- Column between a gantry's foot and the seat of its beam, on a fast laser cutter.
- Datum: top of the foot, a steel plate 175 mm wide across the travel, under the beam's centre line.
- A seat plate, 175 wide and 230 mm long in the direction of travel, lies with its underside 187.9 mm above the datum. Gussets under its overhang are welded to the column's front and rear.
- Along the travel there is room to 117 mm behind and ahead of the centre line, where the heads of the guide blocks' screws begin on the foot.
- Load: 1600 N along the travel, 305 mm above the datum, reversing constantly. The column should give less than 0.01 mm.
- All joints are welded shut. 120 a year.

Strength hardly matters here; stiffness does. A square tube is stiff in bending both ways and in twist, and it only has to be sawn to length. I take S235, 152.4 mm square with a 6.35 mm wall, which leaves 11 mm of foot at each side for the weld.

Its second moment, with the corners rounded, is 12.6 million mm⁴. The push bends the 187.9 mm column by about 0.0013 mm; the lever up to the beam adds 0.0012 mm, and shear about 0.002 mm. Stress at the foot is 1600 x 305 / 166,000 = 3 MPa.

Foot and seat plate close both ends, so hot air would be trapped during welding. A 6.6 mm hole in one wall lets it out.

The model, in OpenSCAD:

```openscad
/*
Seat tube.

x runs across the travel from the machine's middle, y along it from the beam's centre line, and z up from the floor.
The brief's datum, the top of the foot, lies at z = 674.55.
*/

$fn = 96;
eps = 0.01;

QUARTER = 6.35;
PLATE = 19.05;

GUIDE_25_TOP = 40;
FACING = 1.5;
TOP = 750;
POST = 152.4;
RAIL_SEAT = 617;
FOOT_Z = RAIL_SEAT + GUIDE_25_TOP - FACING;
FOOT_TOP = FOOT_Z + PLATE;
FIBER_FOOT_X = [870, 1045];
SEAT_X = (FIBER_FOOT_X[0] + FIBER_FOOT_X[1]) / 2;
SEAT_CAP = PLATE - FACING;
BEAM_Z = 880;

// A rectangle with round corners, drawn along z.
module slab(size, height, radius = 2) {
    linear_extrude(height)
        offset(r = radius)
            square(size - 2 * radius, center = true);
}

module box_tube(size, wall, height) {
    difference() {
        slab(size, height, 2 * wall);
        translate([0, 0, -eps])
            slab(size - 2 * wall, height + 2 * eps, wall);
    }
}

difference() {
    translate([SEAT_X, 0, FOOT_TOP])
        box_tube(POST, QUARTER, BEAM_Z - SEAT_CAP - FOOT_TOP);

    // weld vent
    translate([SEAT_X, 0, TOP])
        rotate([0, 90, 0])
            cylinder(d = 6.6, h = POST);
}
```
